This bracket turns the push of a foot into the stroke of a drum lifter's pump. Positions are from its pivot axis, at rest.

- Pivot: 16 mm pin through two mast lugs whose outer faces are 48 mm apart.
- Rest stop: the lugs' sloping faces, from 12.5 mm forward and 44 up to 10.6 forward and 55 up.
- Pump roller: 22 mm across, 49 long, on a fixed 10 mm dowel, 27 mm behind and 18 above.
- Pump spring's cap: 47 mm across, centred 30 mm behind. The bracket straddles it while swinging 52 degrees down.
- Pedal rod: 16 mm round, its inner end 78 mm behind and 59 above, rising rearward at 29 degrees. The tread is 229 mm along it and 71 mm to one side.
- Worst load: 700 N on the tread, giving 6.9 kN at the roller and 6.2 kN at the pivot, up to 3.9 kN of it on one side.
- Damp, oil splashes.
- 1,500 a year.

Two cheeks, a top, a stop, pivot bosses and an angled rod socket would make a weldment of many pieces, all to be held in line. At 1,500 a year I cast them as one, in steel by the lost-wax process, then drill, ream and powder-coat.

The cheeks are 50 mm apart, which leaves 1.5 mm beside the spring cap and 1 mm beside the lugs. Cheeks, top and front wall are mostly 6 mm, so they freeze evenly. The rod's nose is cast solid, 30 mm thick, and freezes last, so the metal must be fed in there to keep it sound. The front wall's outer face is the rest stop.

Bosses widen the pivot to 74 mm overall. Each bears on 12 mm of pin: 3,900 N/(12 x 16) = 20 MPa, half of what a bare cheek would see. The pivot hole is cored at 14 mm and reamed to 16 in line.

The roller's dowel is gripped in 9.98 mm holes. A 30 mm wide nose supports the rod from below over 50 mm, with a cross hole for a bolt and a second hole for a clamping screw.

CAD program (CadQuery, mm):

```python
"""Pedal bracket."""

from math import cos, radians, sin, tan
import cadquery as cq

DOWEL_TIGHT = 9.98
SIDES = (-1, 1)
POINT = tan(radians(31))  # height of a 118 degree drill point for each mm of radius
PIVOT_D = 16
ROLLER_AT = (-27, 18)
BRACKET_GAP, BRACKET_W, BRACKET_TOP, BOSS_W = 50, 62, 92, 74
STOP_TOP, STOP_LOW = (4, BRACKET_TOP), (12, 47)  # the bracket's front wall, which rests on the lugs
ROD_D = 16
ROD_AT = (-78, 59)
ROD_SLOPE = 29
ROD_SEAT = 50
NOSE_W, NOSE_UP, NOSE_LOW, ROD_BOLT, ROD_SCREW = 30, 16.5, 36, 18, 12  # the last two: the screws' places along the rod


def plate(width, *corners, y=0):
    """A plate across y, centred there; a corner (x, z, r) is rounded."""
    body = (
        cq.Workplane("XZ", origin=(0, y + width / 2, 0))
        .polyline([c[:2] for c in corners])
        .close()
        .extrude(width)
    )
    for x, z, r in (c for c in corners if len(c) == 3):
        body = body.edges(cq.selectors.NearestToPointSelector((x, y, z))).fillet(r)
    return body


def cross_pin(x, z, d):
    """A cylinder through the whole width of the bracket."""
    return cq.Workplane("XZ", origin=(x, BOSS_W / 2, z)).circle(d / 2).extrude(BOSS_W)


def stop_face(z):
    (x0, z0), (x1, z1) = STOP_LOW, STOP_TOP
    return x0 + (x1 - x0) * (z - z0) / (z1 - z0), z


def rod_frame():
    """At the rod's inner end: x up from the rod, y along it."""
    a = radians(ROD_SLOPE)
    return cq.Plane(origin=(ROD_AT[0], 0, ROD_AT[1]), xDir=(sin(a), 0, cos(a)), normal=(0, -1, 0))


def bracket_room():
    """The room between the bracket's cheeks. It leaves the front wall as thick as they are"""
    rear, roof, wall = -49, BRACKET_TOP - 9, (BRACKET_W - BRACKET_GAP) / 2
    front = [(stop_face(roof)[0] - wall, roof, 3), (STOP_LOW[0] - wall, STOP_LOW[1])]
    room = plate(
        BRACKET_GAP,
        (rear, roof, 3), *front, (30, STOP_LOW[1]), (30, -60), (-60, -60), (-60, NOSE_LOW), (rear, NOSE_LOW),
    )
    return room.faces("|Y").edges().fillet(1)


def make_bracket_casting():
    top, rod = BRACKET_TOP, rod_frame()
    corners = (NOSE_UP, -8), (NOSE_UP, 20), (11, 32), (1, 37), (-3, ROD_SEAT), (-12, ROD_SEAT), (-14, 20), (-14, -22)
    nose = [rod.toWorldCoords(c) for c in corners]
    part = (
        plate(BRACKET_W, (-66, top), STOP_TOP, stop_face(44), (21, -19, 18), (-18, -19, 14), (-50, 25, 20))
        .faces("|Y").edges().fillet(1.5)
    )
    # bosses
    part = part.union(cross_pin(0, 0, 28))
    # nose for the rod
    part = part.union(plate(NOSE_W, (-50, NOSE_LOW), (-50, nose[0].z), *[(p.x, p.z) for p in nose]))
    part = part.cut(bracket_room())

    # the top has a rim, a large hole and three small ones
    tray = (
        cq.Workplane("XY", origin=(-31, 0, top))
        .box(62, BRACKET_W - 8, 6)
        .edges("|Z").fillet(3)
        .faces("<Z").edges().fillet(0.8)
    )
    part = part.cut(tray)
    for x, y, d in ((-28, 0, 27), (-54, 0, 8), (-9, -18, 8), (-9, 18, 8)):
        part = part.cut(cq.Workplane("XY", origin=(x, y, top)).circle(d / 2).extrude(-10))

    # a sunk panel and a rectangular pocket in each cheek
    for s in SIDES:
        y = s * BRACKET_W / 2
        panel = plate(5, (-59, 83, 1), (-25, 79, 1), (-46, 45, 1), y=y).faces("|Y").edges().fillet(0.8)
        pocket = (
            cq.Workplane("XZ", origin=(-4, y, 73))
            .box(11, 14, 5)
            .edges("|Y").fillet(2)
            .faces("|Y").edges().fillet(0.8)
        )
        part = part.cut(panel).cut(pocket)
    return part


rod = rod_frame()
part = make_bracket_casting()
for x, z, d in ((0, 0, PIVOT_D), (*ROLLER_AT, DOWEL_TIGHT)):
    part = part.cut(cross_pin(x, z, d))

# the rod's hole ends in the drill's point
rod_r = (ROD_D + 0.1) / 2
rod_hole = (
    cq.Workplane(rod)
    .polyline([(0, -rod_r * POINT), (rod_r, 0), (rod_r, ROD_SEAT + 10), (0, ROD_SEAT + 10)])
    .close()
    .revolve(360, (0, 0), (0, 1))
)
part = part.cut(rod_hole)

# the bolt across the rod: clear on the near side, tapped on the far side
bolt = cq.Workplane(rod).center(0, ROD_BOLT)
part = part.cut(bolt.circle(6.6 / 2).extrude(NOSE_W / 2, combine=False))
part = part.cut(bolt.circle(6 / 2).extrude(-NOSE_W / 2, combine=False))

# the screw down onto the rod
screw = cq.Plane(origin=rod.toWorldCoords((NOSE_UP, ROD_SCREW)), xDir=(0, 1, 0), normal=rod.xDir)
part = part.cut(cq.Workplane(screw).circle(8 / 2).extrude(-(NOSE_UP - 4)))

result = part
```
